A fused unit plugs onto indoor busway. This part forms its back and sides. Positions are x/z: mm right of centre / above the door's lower edge.

- Inside 216 wide, 115.6 deep to the door, ends at 3.3 and 479.7.
- Jaw shrouds 27.5 x 25.5 pass the back at −72/422, −12/390, 48/358; an 8 mm key pin at 88/302; a swinging hook at 103–106/260–291.
- Insulating bases: M5 at x −42 and 18, z 321, 406, and 123.6 or 206.1 to suit the fuse.
- M6 clamp screws at ±72/470, −42/278, 18/278; their 20 mm clamps must stop upright.
- Ground: M6 at 88/346, 88/362 and 88/120, where an 18 mm lug must not turn.
- Right wall: 16 mm shaft at z 351, 49 from the back; forward/up from it, 6 mm pins at −27/−169, 30/−169, −27/58, −29/−68, −35/−2, 43/−131, and 4 mm rivets for the mechanism's frame at 5/60, 47/60, 47/−186; 1-1/2 conduit at z 52, mid-depth.
- Both side walls: 4 mm hanger rivets at z 428 and 459, 7.8 from the back.
- Carries 10.5 kg, weighs under 2.5; 6,000 yearly.

Most of the brief is a hole pattern on flat faces, so the part is one DC01 sheet, turret-punched, folded twice and painted after welding. At 6,000 a year this avoids large press tools.

The sheet is 1.2 mm: about 0.21 m² x 1.2 x 7.85 = 2.0 kg. At 2.0 mm it would weigh 3.3 kg, over the limit.

- The shroud openings are 28.5 x 26.5 mm, 0.5 mm clear all round.
- Beside each clamp screw a 5 mm wide tab is lanced rearward. It stands 0.3 mm from the clamp's edge and stops it turning with the screw.
- Two lanced bridges, 18.4 mm apart, hold the 18 mm ground lug the same way, with no added pieces.
- The ground path runs through this sheet, and paint would insulate it. Before painting, mask the ground strap's 18 mm wide seat on the rear face at 88/346 and 88/362, the threads there, and the lug's seat inside at 88/120.
- Four holes, in two rows 82.5 mm apart, let the lower base move up for the shorter fuse.
- The hook's opening cuts through the rear right bend, because the hook runs close to the wall.
- The 50 mm conduit knockout is pushed 0.8 mm inward and stays closed until needed.

CAD program (build123d, mm):

```python
"""Box. x is mm right of centre, y is the brief's z, and z runs forward from the back's inner face."""

from math import cos, radians, sin
from build123d import *

HEIGHT, WIDTH, DEPTH = 483, 225, 118
T, R = 1.2, 1.2  # enclosure sheet and its inner bend radius
LAP = 3.3
WALL, BACK = WIDTH / 2 - LAP - T, DEPTH - T  # inner faces of side and back
SIDE_KNOCKOUT = 50
SIDE_KNOCKOUT_Z = 52
KNOCKOUT_STEP = 0.8
HANGER_Y = 98
HANGER_Z = 416
HANGER_RIVETS = [(11, 12), (11, 43)]
BAR_PITCH = 32
FLANGE_Z = 295
*BAR_Z, GROUND_Z = [422 - i * BAR_PITCH for i in range(4)]
CLAMP_W = 20
CLAMP_STOP, CLAMP_STOP_AT = (8, 5), (CLAMP_W / 2 + 0.9, 13)  # a tab lanced out of the back, and its root from the clamp's screw
GROUND_X = 88
GROUND_BOLTS = (20, 36)
GROUND_LUG_Z = 120
CLINCH_HOLE = 8.7
LUG_GUIDE, LUG_GUIDES = (14, 4, 1.5), [(GROUND_X + s * 11.2, GROUND_LUG_Z - 18) for s in (-1, 1)]  # bridges that keep the ground lug from turning
KEY_PIN = 8
KEY_PIN_Z = FLANGE_Z + 7
NOSE = (27.5, 25.5)
AXIS_Y, AXIS_Z = BACK - 49, 351
POLE_PITCH, POLE_SHIFT = 60, -12
POLE_X = [POLE_SHIFT + i * POLE_PITCH for i in (-1, 0, 1)]
TROUGH_X = [POLE_SHIFT + i * POLE_PITCH / 2 for i in (-1, 1)]
CLAMPS = [(-72, 470, 180), (72, 470, 180), *[(x, FLANGE_Z - 17, 0) for x in TROUGH_X]]  # x, z, turn; the lower screws lie between the fuses
CLIP_L = 20
FUSE_CLIP_V = -38
LINE_SCREWS = (-30, 55)
LOAD_SCREW = -17
FUSE_L = 200
BETWEEN_CLIPS = 152.4
CLASS_J_L = 117.5
LOAD_Z = AXIS_Z + FUSE_CLIP_V - BETWEEN_CLIPS - CLIP_L
PLATE_T = 3
FRAME_RIVETS = [(47, 60), (5, 60), (47, -186)]
SHAFT = 16
CRANK_A = -126
ANCHOR_R = 138
DEAD_CENTRE = 54  # added to CRANK_A, it gives the angle at which the pin ANCHOR stands from the shaft
STOP_R = 35
STOP_A = 183
BUS_PIVOT = Vector(-29, -68)
BUS_LEVEL = 2.1
BUS_WINDOW = (-26, 11)
LATCH_PIVOT = Vector(-27, -169)
LATCH_STOP = 57
SENSOR_PIVOT = Vector(-27, 58)


def polar(r, angle):
    return Vector(r * cos(radians(angle)), r * sin(radians(angle)))


ANCHOR = polar(ANCHOR_R, CRANK_A + DEAD_CENTRE)
STOP_PIN = polar(STOP_R, STOP_A)
FRAME_PINS = [LATCH_PIVOT, LATCH_PIVOT + (LATCH_STOP, 0), SENSOR_PIVOT, BUS_PIVOT, STOP_PIN, ANCHOR]
LOW = (Align.CENTER, Align.CENTER, Align.MIN)


def bent(points, t, r):
    """Section of a strip whose middle runs through the points, bent to the inner radius r."""
    with BuildSketch() as section:
        with BuildLine():
            FilletPolyline(*points, radius=r + t / 2)
        trace(line_width=t)
    return section.sketch


def both_sides(points):
    return [(-x, y) for x, y in reversed(points)] + list(points)


def patch(x0, x1, y0, y1):
    with BuildSketch() as sketch, Locations(((x0 + x1) / 2, (y0 + y1) / 2)):
        Rectangle(abs(x1 - x0), abs(y1 - y0))
    return sketch.sketch


def bus_window():
    """Where the busway hook passes through the rear right bend; x runs inward from the right wall's inner face, y up from the shaft's axis."""
    return patch(-T, BUS_LEVEL + PLATE_T + 1, *[BUS_PIVOT.Y + v for v in BUS_WINDOW])


def folded_box():
    """Back and sides; the back's inner face is z = 0."""
    with BuildPart() as box:
        extrude(Plane.XZ.offset(-LAP) * bent(both_sides([(WALL + T / 2, -T / 2), (WALL + T / 2, BACK - T)]), T, R), HEIGHT - 2 * LAP, dir=(0, 1, 0))
        heights = [AXIS_Z + v for v in LINE_SCREWS] + [LOAD_Z + LOAD_SCREW + up for up in (0, FUSE_L - CLASS_J_L)]
        with BuildSketch():  # the back's holes
            with Locations([(x, z) for x in TROUGH_X for z in heights]):
                Circle(5.5 / 2)
            with Locations(*zip(POLE_X, BAR_Z)):
                Rectangle(NOSE[0] + 1, NOSE[1] + 1)
            with Locations(*[c[:2] for c in CLAMPS], (GROUND_X, GROUND_LUG_Z)):
                Circle(6.6 / 2)
            with Locations([(GROUND_X, GROUND_Z + v) for v in GROUND_BOLTS]):
                Circle(CLINCH_HOLE / 2)
            with Locations((GROUND_X, KEY_PIN_Z)):
                Circle((KEY_PIN + 0.1) / 2)
        extrude(amount=-T, mode=Mode.SUBTRACT)
        extrude(Location((WALL, AXIS_Z), (0, 180, 0)) * bus_window(), 3, both=True, mode=Mode.SUBTRACT)
        with BuildSketch(Plane.YZ), Locations([(HANGER_Z + z, BACK - HANGER_Y - y) for y, z in HANGER_RIVETS]):
            Circle(4.1 / 2)
        extrude(amount=WIDTH, both=True, mode=Mode.SUBTRACT)
        with BuildSketch(Plane.YZ), Locations((AXIS_Z, BACK - AXIS_Y)):  # the right wall's holes
            Circle((SHAFT + 1) / 2)
            with Locations([(v, u) for u, v in FRAME_RIVETS]):
                Circle(4.1 / 2)
            with Locations([(p.Y, p.X) for p in FRAME_PINS]):
                Circle(6.6 / 2)
        extrude(amount=WIDTH, mode=Mode.SUBTRACT)
        for x, mode in [(WALL, Mode.ADD), (WALL + T, Mode.SUBTRACT)]:
            with Locations(Location((x, SIDE_KNOCKOUT_Z, BACK - DEPTH / 2), (0, -90, 0))):
                Cylinder(SIDE_KNOCKOUT / 2, KNOCKOUT_STEP, align=LOW, mode=mode)
    return box.part


(tab_l, tab_w), (length, width, rise) = CLAMP_STOP, LUG_GUIDE
with BuildPart() as box:
    add(folded_box())
    with Locations([Location((x, z), turn) for x, z, turn in CLAMPS]), Locations(CLAMP_STOP_AT):  # the clamps' stops
        Box(tab_l, tab_w, T, align=(Align.MAX, Align.CENTER, Align.MAX), mode=Mode.SUBTRACT)
        Box(T, tab_w, tab_l + T / 2, align=(Align.CENTER, Align.CENTER, Align.MAX))
    arch = both_sides([(length / 2 - rise, rise), (length / 2, 0)])
    for x, z in LUG_GUIDES:
        with Locations((x, z, -T)):
            Box(width, length, T, align=LOW, mode=Mode.SUBTRACT)
        with BuildSketch(Plane.YZ.offset(x)), Locations((z, 0)):
            Polygon(*[(a, h - T) for a, h in arch], *reversed(arch), align=None)
        extrude(amount=width / 2, both=True)

result = box.part
```
